Wanted: the swinging link that carries a floor scrubber's brush deck or squeegee from the frame and keeps it square to the machine.
- It turns on two parallel 12 mm pins, 200 mm apart, each held between plates that stand 124 mm apart.
- Plastic flanged bushes go in at both ends of each pin: 14 mm outside, with a 1 mm collar on the outer side.
- It swings from 6° above level to 27° below.
- A frame tube lies 25 mm above one pin. A like link may run parallel, with its pins 60 mm higher or lower.
- Pull along the link up to 4.2 kN, besides side knocks.
- Wet with detergent; 1,200 a year.

Two flat bars would carry the pull but would fold over sideways. One folded channel does both jobs, so I laser-cut and bend it from 4 mm S235, then powder coat it.

It is 120 mm wide outside. Between plates 124 mm apart that leaves 2 mm a side: 1 for the bush's collar and 1 for play. The web lies 22 mm below the pins and the lips reach 16 mm above them. At 27° two parallel links are 60 × cos 27° = 53 mm apart, so 38 mm of depth still leaves 15 mm between them. The lips' 12 mm corners stay within 18 mm of the pin's axis and swing clear of the tube.

Each lip takes 2.1 kN. With 9 mm of metal beyond the hole, tearing out asks 2,100/(2 × 9 × 4) = 29 MPa. The 14 mm bush holes are reamed.

CAD program (build123d, mm):

```python
"""Lift link. Its origin is the pin on the frame; x runs to the other pin."""

import math
from build123d import *

LOW, HIGH = ((Align.CENTER, Align.CENTER, a) for a in (Align.MIN, Align.MAX))
CUT = Mode.SUBTRACT
UP, DOWN, AHEAD, BACK, LEFT, RIGHT = (Vector(way) for way in ((0, 0, 1), (0, 0, -1), (1, 0, 0), (-1, 0, 0), (0, 1, 0), (0, -1, 0)))
LINK_L, LINK_HALF, LINK_T, LINK_SECTION = 200, 60, 4, (-22, 16)  # channel links: between pins, half width, sheet, web and lip from the pin
LINK_BUSH = (12, 14, 9, 20, 1)


def outline(points, plane=Plane.XY, grow=0):
    """A face through (u, v) or (u, v, corner radius), grown all round by so much."""
    spots, edges = [Vector(p[0], p[1]) for p in points], []
    turn = math.copysign(1, sum(a.cross(b).Z for a, b in zip(spots, spots[1:] + spots[:1])))
    for k, here in enumerate(spots):
        come, go = (here - spots[k - 1]).normalized(), (spots[(k + 1) % len(spots)] - here).normalized()
        out = [Vector(way.Y, -way.X) * turn for way in (come, go)]
        corner = here + (out[0] + out[1]) * (grow / (1 + out[0].dot(out[1])))
        radius = points[k][2] + grow * math.copysign(1, come.cross(go).Z * turn) if len(points[k]) > 2 and points[k][2] else 0
        back = radius * math.tan(math.radians(come.get_angle(go)) / 2)
        edges.append((corner - come * back, come, corner + go * back))
    path = []
    for (start, way, end), (following, _, _) in zip(edges, edges[1:] + edges[:1]):
        path += [Edge.make_tangent_arc(start, way, end)] if (end - start).length > 1e-6 else []
        path += [Edge.make_line(end, following)] if (following - end).length > 1e-6 else []
    face = Face(Wire(path))
    return plane * (face if face.normal_at().Z > 0 else -face)


def side(y):
    """The plane of x and z at that y; it faces -y."""
    return Plane.XZ.offset(-y)


def slab(points, thickness, plane=Plane.XY, mode=Mode.ADD):
    extrude(outline(points, plane), thickness, mode=mode)


def peg(d, length, *places, mode=Mode.ADD):
    """A cylinder along z from each place."""
    with Locations(*places or [Location()]):
        Cylinder(d / 2, length, align=LOW, mode=mode)


def pierce(d, spots, plane=Plane.XY, through=2000):
    """Holes square to a plane, right through."""
    peg(d, through, *(plane.location * Pos(u, v, -through / 2) for u, v in spots), mode=CUT)


def strip(line, thickness):
    """The section of a bent strip: one face runs through (u, v) or (u, v, inside radius), the other lies to its left."""
    spots, near, far = [Vector(p[0], p[1]) for p in line], [], []
    ways = [(b - a).normalized() for a, b in zip(spots, spots[1:])]
    for spot, point, come, go in zip(spots, line, ways[:1] + ways, ways + ways[-1:]):
        other = spot + UP.cross(come + go) * (thickness / (1 + come.dot(go)))
        inner = point[2] if len(point) > 2 else 0
        radii = (inner + thickness, inner)[::1 if come.cross(go).Z > 0 else -1] if inner else (0, 0)
        near.append((spot.X, spot.Y, radii[0]))
        far.append((other.X, other.Y, radii[1]))
    return near + far[::-1]


web, lip = LINK_SECTION
with BuildPart() as link:
    slab(strip([(-LINK_HALF, lip), (-LINK_HALF, web, LINK_T), (LINK_HALF, web, LINK_T), (LINK_HALF, lip)], LINK_T), LINK_L + 2 * lip, Plane.YZ.offset(-lip))
    slab([(-lip, web), (LINK_L + lip, web), (LINK_L + lip, lip, 12), (-lip, lip, 12)], 2 * LINK_HALF, side(LINK_HALF), Mode.INTERSECT)
    pierce(LINK_BUSH[1], [(0, 0), (LINK_L, 0)], side(0))

result = link.part
```
